- Job: one of two front feet of a small quadcopter; the same piece serves left and right.
- Datum: the underside of the 3 mm deck that it hangs from, at the inner of two M3 screws. The second screw is 9.5 mm further out. Both come from above and reach 5 mm below the deck.
- The deck's edge is 13.5 mm outside the datum. The floor is 30 mm below the deck.
- The further out the foot stands, the steadier the craft.
- Beside the right leg a bracket begins 5 mm from the line of the screws.
- Worst load: 250 N upwards on this foot alone, in a hard landing.
- Cold down to -20 °C, heat up to +40 °C.
- 400 a year.

Both legs can be one piece if it is symmetrical about the line of its screws, and this one is. It is printed in PETG on its side, so the layers run down the leg and a landing does not split them.

A root bar, 16.5 mm long and 8 mm high, lies against the deck and holds two brass inserts. A width of 7 mm leaves 1.5 mm of plastic on each side of their 4 mm holes, and 1.5 mm of air to the bracket.

The blade leans outwards and puts its sole just beyond the deck's edge. At the root it is about 10 mm thick. The foot's middle stands 9.3 mm outside the root's middle, so 250 N gives 2.3 N m and about 19 MPa, well within what PETG bears along a smooth edge. But a landing pulls open the inner corner, where the blade meets the bar's underside. In a sharp corner the stress would rise two to three times, to 40 MPa or more, close to the 50 or so at which PETG yields, and a notch cracks sooner in the cold. So that corner is rounded to 4 mm: the stress then rises by only about a quarter, to 24 MPa, half of what makes PETG yield. The sole's corners are rounded to 1.5 mm and the long edges broken by 0.5 mm.

The model, in OpenSCAD:

```openscad
// Front leg. A swept blade under a root bar, whose top face lies on z = 0. x points outwards from the bar's inner end, 3.5 mm inside the datum screw.

$fn = 96;

INSERT_D = 4;
LONG_INSERT = 6;
MOUTH = 0.3;  // lead-in of the holes for inserts
SHELL_Z = 33;
DECK_T = 3;
DECK_TOP = SHELL_Z;
DECK_Z = DECK_TOP - DECK_T;
LEG_R = 1.5;
LEG_EDGE = 0.5;
FRONT_LEG_W = 7;
FRONT_LEG_BLEND = 4;  // the inner corner under the bar, which a landing pulls open
FRONT_LEG_ROOT = [16.5, 8];
FRONT_LEG_SCREWS = [3.5, 13];
FRONT_BLADE_FRONT = [[6, -8], [11, -18], [16, -DECK_Z + 4]];
FRONT_BLADE_SOLE = [17.5, 23.5];
FRONT_BLADE_REAR = [[23, -DECK_Z + 5], [19, -16], [16.5, -8]];

ARC_STEPS = 24;
eps = 0.01;

length = FRONT_LEG_ROOT[0];
thick = FRONT_LEG_ROOT[1];

function unit(v) = v / norm(v);

// The centre of the circle through three points.
function centre(p) =
    let (b = p[1] - p[0], c = p[2] - p[0], bb = b * b, cc = c * c)
    p[0] + [c[1] * bb - b[1] * cc, b[0] * cc - c[0] * bb] / (2 * cross(b, c));

// The points of an arc round c, the short way from a up to b, without b itself.
function arc(c, a, b) =
    let (u = a - c, v = b - c, sweep = atan2(cross(u, v), u * v))
    [for (i = [0 : ARC_STEPS - 1])
        let (t = sweep * i / ARC_STEPS)
        c + [u[0] * cos(t) - u[1] * sin(t), u[0] * sin(t) + u[1] * cos(t)]];

// The corner p between straight lines from a and to b, rounded to radius r.
function rounded(a, p, b, r) =
    let (
        u = unit(a - p),
        v = unit(b - p),
        half = acos(u * v) / 2,
        c = p + unit(u + v) * r / sin(half),
        end = p + v * r / tan(half)
    )
    [each arc(c, p + u * r / tan(half), end), end];

// A counterclockwise outline, moved inwards by d with sharp corners.
function inset(pts, d) =
    let (n = len(pts))
    [for (i = [0 : n - 1])
        let (
            u = unit(pts[i] - pts[(i + n - 1) % n]),
            v = unit(pts[(i + 1) % n] - pts[i])
        )
        pts[i] + d * [-u[1] - v[1], u[0] + v[0]] / (1 + u * v)];

// The leg's side, counterclockwise from the top of the blade's outer edge.
function side() =
    let (
        front = FRONT_BLADE_FRONT,
        rear = FRONT_BLADE_REAR,
        inner = [0, -thick],
        toe = [FRONT_BLADE_SOLE[0], -DECK_Z],
        heel = [FRONT_BLADE_SOLE[1], -DECK_Z],
        front_c = centre(front),
        reach = norm(front[0] - front_c) + FRONT_LEG_BLEND,
        blend_y = -thick - FRONT_LEG_BLEND,
        blend_c = [front_c[0] - sqrt(pow(reach, 2) - pow(blend_y - front_c[1], 2)), blend_y],
        blend_end = blend_c + FRONT_LEG_BLEND * unit(front_c - blend_c)
    )
    [
        rear[2],
        [length, 0],
        [0, 0],
        each rounded([0, 0], inner, front[0], LEG_R),
        each arc(blend_c, [blend_c[0], -thick], blend_end),
        each arc(front_c, blend_end, front[2]),
        front[2],
        each rounded(front[2], toe, heel, LEG_R),
        each rounded(toe, heel, rear[0], LEG_R),
        each arc(centre(rear), rear[0], rear[2])
    ];

// An outline extruded to width w about its plane, with chamfers round both faces.
module chamfered_plate(pts, w, edge) {
    n = len(pts);
    small = inset(pts, edge);
    polyhedron(
        points = [
            for (p = small) [p[0], p[1], -w / 2],
            for (p = pts) [p[0], p[1], -w / 2 + edge],
            for (p = pts) [p[0], p[1], w / 2 - edge],
            for (p = small) [p[0], p[1], w / 2]
        ],
        faces = [
            [for (i = [0 : n - 1]) i],
            [for (i = [n - 1 : -1 : 0]) 3 * n + i],
            for (k = [0 : 2], i = [0 : n - 1])
                let (j = (i + 1) % n)
                [k * n + i, (k + 1) * n + i, (k + 1) * n + j, k * n + j]
        ],
        convexity = 6
    );
}

module insert_hole(depth) {
    translate([0, 0, -depth])
        cylinder(d = INSERT_D, h = depth + eps);
    translate([0, 0, -MOUTH])
        cylinder(r1 = INSERT_D / 2, r2 = INSERT_D / 2 + MOUTH + eps, h = MOUTH + eps);
}

difference() {
    rotate([90, 0, 0])
        chamfered_plate(side(), FRONT_LEG_W, LEG_EDGE);
    for (x = FRONT_LEG_SCREWS)
        translate([x, 0, 0])
            insert_hole(LONG_INSERT + 0.6);
}
```
